We need the click that locks a toy's winding arbor to its great wheel once the key is let go. It rides on the wheel and drops into a ratchet on the arbor.

Coordinates are in mm from the arbor's axis. The ratchet has 12 teeth, 5.2 root radius, 7.2 tip radius, 1.2 thick. The face of the loaded tooth runs from (0, 5.2) to (0.3, 7.2) and pushes toward +x. The click turns on a rivet with a 2.42 mm shank at (8.2, 7.2); between wheel and rivet head there is 1.4 mm. A 0.5 mm spring wire presses it toward the arbor, touching its outer edge near (2.5, 8.8). The mainspring's full 0.2 N m goes through this one contact, and every winding drags some 80 teeth past it. It must not be able to slip out under load. Light oil; 8,000 a year.

At a lever of about 6.2 mm, 0.2 N m puts 32 N on the nose. That is modest, so wear and a safe grip decide the design. The click is C45 steel, blanked soft from 1.2 mm sheet and then hardened to 45 HRC. The thickness matches the ratchet and leaves 0.2 mm of float under the rivet head.

The nose face leans 9°, like the tooth, so the two meet flat. The tooth's push then passes about 2 mm from the rivet's centre on the arbor's side, which turns the nose further in: load holds the click down, and the spring only has to return it. To clear a tooth the nose lifts 2 mm, or about 14°.

A 2.5 mm hole runs freely on the shank, with 1.85 mm of metal round it. The outer edge is straight where the spring wire lies. The nose corners are rounded to 0.3 mm, as a punch needs.

The part in CadQuery (millimetres):

```python
"""Click."""

import math
import cadquery as cq

PLATE_T = 1.2


def around(r, angle, about=(0, 0)):
    return about[0] + r * math.cos(math.radians(angle)), about[1] + r * math.sin(math.radians(angle))


CLICK_R = 3.1
CLICK_HOLE = 2.5
CLICK_NOSE = [(-7.7, 0.9), (-8.15, -1.95), (-4, -0.5)]  # from its pivot

result = (
    cq.Workplane("XY")
    .moveTo(*around(CLICK_R, 100))
    .lineTo(*CLICK_NOSE[0])
    .lineTo(*CLICK_NOSE[1])
    .lineTo(*CLICK_NOSE[2])
    .lineTo(*around(CLICK_R, 235))
    .threePointArc((CLICK_R, 0), around(CLICK_R, 100))
    .close()
    .extrude(PLATE_T)
    .edges("|Z")
    .edges(cq.selectors.BoxSelector((-9, -3, -1), (-7, 2, PLATE_T + 1)))
    .fillet(0.3)
    .faces(">Z")
    .workplane(origin=(0, 0, 0))
    .hole(CLICK_HOLE)
)
```
